This plate closes the front of a hand-operated spring mechanism in 12 kV switchgear; 1200 are needed a year. Positions are right/up in mm from the main shaft.

- Pressed bushes Ø26 × 4 at 0/0, 94/−116, 94/116; springs load the second with 1130 N.
- Spacers behind, clamped by M8 bolts at −45/−110, 50/−170, −45/194, 133/194; the shafts centre themselves before tightening.
- Stop pins, Ø8 ends, at 117.2/−135.1, 122.1/126.5.
- Pressed Ø8 lever studs at −40/55, 114/−160; pressed Ø5 spring pegs at 10/−50, 59.9/−118.2.
- Sliding Ø8 trip rod at 137/−145.
- A gas gauge's Ø16 stem at −115/−21 needs steadying.
- Half the plates carry a trip coil (M5 screws at 165/−114, 190/−114) and a position switch (M5 at −13/65.5, 13/65.5).
- Upright wires are tied at 0/150, 160/150, 160/−30.
- The mechanism enters through an opening 455 mm wide, centred on the main shaft. Height: −195 to 215.

Most of the neighbours sit within a rectangle of 232 × 387 mm. Only the gauge and the trip coil lie outside it, so each gets its own ear: 28 mm high on the left, 36 mm high on the right. Widening the whole plate to 331 mm instead would add about 35,300 mm² × 4 mm = 141 cm³, or 1.1 kg of steel.

The plate is laser cut from 4 mm S235, which makes ears and holes in one pass. Bush, stud and peg seats are reamed for their press fits. On the busiest bush the springs cause 1130/(26 × 4) = 11 MPa.

Bolt holes of 8.5 mm let the plate settle to the shafts before it is clamped. The gauge's hole is 16.5 mm, which steadies the stem without forcing it.

Wires need no clips: at each tie point two slots leave a 5 mm bridge for a cable tie. Every plate has the coil and switch holes, so one part serves both versions. Zinc plating protects it.

CAD program (CadQuery, mm):

```python
"""Switch front plate. An ear at the right carries the trip coil, and one at the left steadies the gauge."""

import math
import cadquery as cq

GAUGE_AT = (-115, -21)
GAUGE_STEM = 16
GAUGE_EAR = 14
PLATE_T = 4
BUSH_D = 26
STUD_D = 8
PEG_D = 5
PEG_SPAN = 50
LOAD_AT, EARTH_AT, TRIP_BUTTON_AT = (94, -116), (94, 116), (137, -145)
CRANK_SWING = 100
TOGGLE_REST = 130.5
STOP_R = 30
STOP_FROM = 190
LATCH_R = 28
LATCH_ANGLE = 245
PAWL_AT = (114, -160)
PAWL_HEEL = (22, 46)
SHUNT_TRIP_AT = (145, PAWL_AT[1] + PAWL_HEEL[1])  # face of the trip coil's plunger
DETENT_LOBE = 35
DETENT_AT = (-40, 55)
DETENT_PEG = (-40, -50)
PILLARS = [(-45, -110), (50, -170), (-45, 194), (133, 194)]
COIL_BOLTS = (20, 45)
AUX_REACH = 20
AUX_PRESS = 1.5
AUX_SCREWS = [(AUX_REACH + 12, y) for y in (-13, 13)]
TIE_SLOT, TIE_BRIDGE = 6, 5  # a tie passes two slots, round the bridge between them
PLATE_TIES = [(0, 150), (160, 150), (160, -30)]


def polar(radius, angle, about=(0, 0)):
    return about[0] + radius * math.cos(math.radians(angle)), about[1] + radius * math.sin(math.radians(angle))


def bearing(a, b):
    """Direction from a to b."""
    return math.degrees(math.atan2(b[1] - a[1], b[0] - a[0]))


def swung(point, angle, to=(0, 0)):
    """A point turned about the origin, then carried to another."""
    return polar(math.hypot(*point), bearing((0, 0), point) + angle, to)


PAWL_PEG = swung((LATCH_R + 5.5, 17), LATCH_ANGLE, LOAD_AT)
SWITCH_AUX = ((0, DETENT_LOBE - AUX_PRESS), 90)  # tip of the free roller, and the way in which it is pressed


def aux_screws(tip, angle):
    return [swung(screw, angle, tip) for screw in AUX_SCREWS]


def coil_screws(face, angle=0):
    return [polar(x, angle, face) for x in COIL_BOLTS]


SWITCH_SHAFTS = [(0, 0), LOAD_AT, EARTH_AT]
STOP_PINS = [polar(STOP_R, TOGGLE_REST + STOP_FROM, LOAD_AT), polar(STOP_R, TOGGLE_REST + 180 - STOP_FROM - CRANK_SWING, EARTH_AT)]
DETENT_ANCHOR, PAWL_ANCHOR = polar(PEG_SPAN, 0, DETENT_PEG), polar(PEG_SPAN, 135, PAWL_PEG)
SWITCH_PLATE = ((-60, 172), (-181, 206), 10)

(left, right), (low, top), r = SWITCH_PLATE
ear, v, (gauge_u, gauge_v) = SHUNT_TRIP_AT[0] + COIL_BOLTS[1] + 12, SHUNT_TRIP_AT[1], GAUGE_AT
stay = gauge_u - GAUGE_EAR

coil_ear = cq.Workplane(origin=(right, v - 18, 0)).box(ear - right, 36, PLATE_T, centered=False)
gauge_ear = cq.Workplane(origin=(stay, gauge_v - GAUGE_EAR, 0)).box(left - stay, 2 * GAUGE_EAR, PLATE_T, centered=False)

plate = (
    cq.Workplane(origin=(left, low, 0))
    .box(right - left, top - low, PLATE_T, centered=False)
    .edges("|Z")
    .fillet(r)
    .union(coil_ear)
    .union(gauge_ear)
    .edges("|Z")
    .edges(cq.selectors.BoxSelector((right - 1, v - 19, -1), (ear + 1, v + 19, PLATE_T + 1)))
    .fillet(5)
    .edges("|Z")
    .edges(cq.selectors.BoxSelector((stay - 1, gauge_v - GAUGE_EAR - 1, -1), (left + 1, gauge_v + GAUGE_EAR + 1, PLATE_T + 1)))
    .fillet(8)
)

result = (
    plate.faces(">Z")
    .workplane(origin=(0, 0, 0))
    .pushPoints(SWITCH_SHAFTS)
    .hole(BUSH_D)
    .pushPoints(PILLARS)
    .hole(8.5)
    .pushPoints(STOP_PINS)
    .hole(8.2)
    .pushPoints([DETENT_AT, PAWL_AT])
    .hole(STUD_D)
    .pushPoints([DETENT_ANCHOR, PAWL_ANCHOR])
    .hole(PEG_D)
    .pushPoints([TRIP_BUTTON_AT])
    .hole(8.3)
    .pushPoints(coil_screws(SHUNT_TRIP_AT) + aux_screws(*SWITCH_AUX))
    .hole(5.5)
    .pushPoints([GAUGE_AT])
    .hole(GAUGE_STEM + 0.5)
    .pushPoints([(x + side * (TIE_BRIDGE + PLATE_T) / 2, y) for x, y in PLATE_TIES for side in (-1, 1)])
    .rect(PLATE_T, TIE_SLOT)
    .cutThruAll()
)
```
